The pivot hub of a robot's lower arm has a round pocket full of screw heads. It needs a lid that also lets a cable bracket stand on the hub.

- Pocket: diameter 122, 17 deep; the heads inside are 10 high.
- Land round the pocket: flat, out to diameter 143, with four M4 threads on a 132 circle, at 45° to the arm's length.
- Boss in the middle: diameter 50, level with the land, with M6 threads at the centre and 18 mm from it along the arm, on the side away from the beam. The centre thread starts below a relief of diameter 14, 5 deep.
- The bracket's foot is bolted through the lid into those two threads. It carries only cable forces.
- Coolant splashes; the lid is visible.
- 400 a year.

Land and boss are level and the screw heads lie 7 mm below them, so a flat disc does the job. It is laser cut from S235 sheet and painted, with no forming and no tool to pay for.

The diameter is 142, half a millimetre inside the land's edge all round. Four 4.5 holes on the 132 circle sit in the middle of the 10 mm ring between pocket and rim, which leaves 2.75 of metal outside each hole.

Two 6.6 holes take the bracket's screws. There the disc is clamped between bracket and boss, so cable forces go straight into the casting and the sheet doesn't bend. That allows a thickness of 2 mm. At the centre, disc and foot rest on the boss only round the relief, which is wider than the screw's head of 10. That screw is tightened to 4 N m, not the usual 10, so that it doesn't dish them; for cable forces that is plenty. The disc has no seal of its own; it keeps off splashes and dirt.

CAD program (OpenSCAD, mm):

```openscad
// Shoulder cap.

$fn = 192;

BRACKET_PITCH = 18;
HUB_CAP = [122, 140];  // diameters of the pocket and, less 2, of the cap
CAP_THICK = 2;         // the cap's thickness
CLEARANCE_M4 = 4.5;
CLEARANCE_M6 = 6.6;

CAP_SCREWS = (HUB_CAP[0] + HUB_CAP[1]) / 2 + 1;  // circle
BRACKET_SCREW = [0, -BRACKET_PITCH];             // beside the one in the middle

// A bolt circle that straddles the axes.
module ring(count, circle) {
    for (k = [0 : count - 1])
        rotate((k + 0.5) * 360 / count)
            translate([circle / 2, 0])
                children();
}

module shoulder_cap() {
    linear_extrude(CAP_THICK)
        difference() {
            circle(d = HUB_CAP[1] + 2);
            ring(4, CAP_SCREWS)
                circle(d = CLEARANCE_M4);
            for (place = [[0, 0], BRACKET_SCREW])
                translate(place)
                    circle(d = CLEARANCE_M6);
        }
}

shoulder_cap();
```
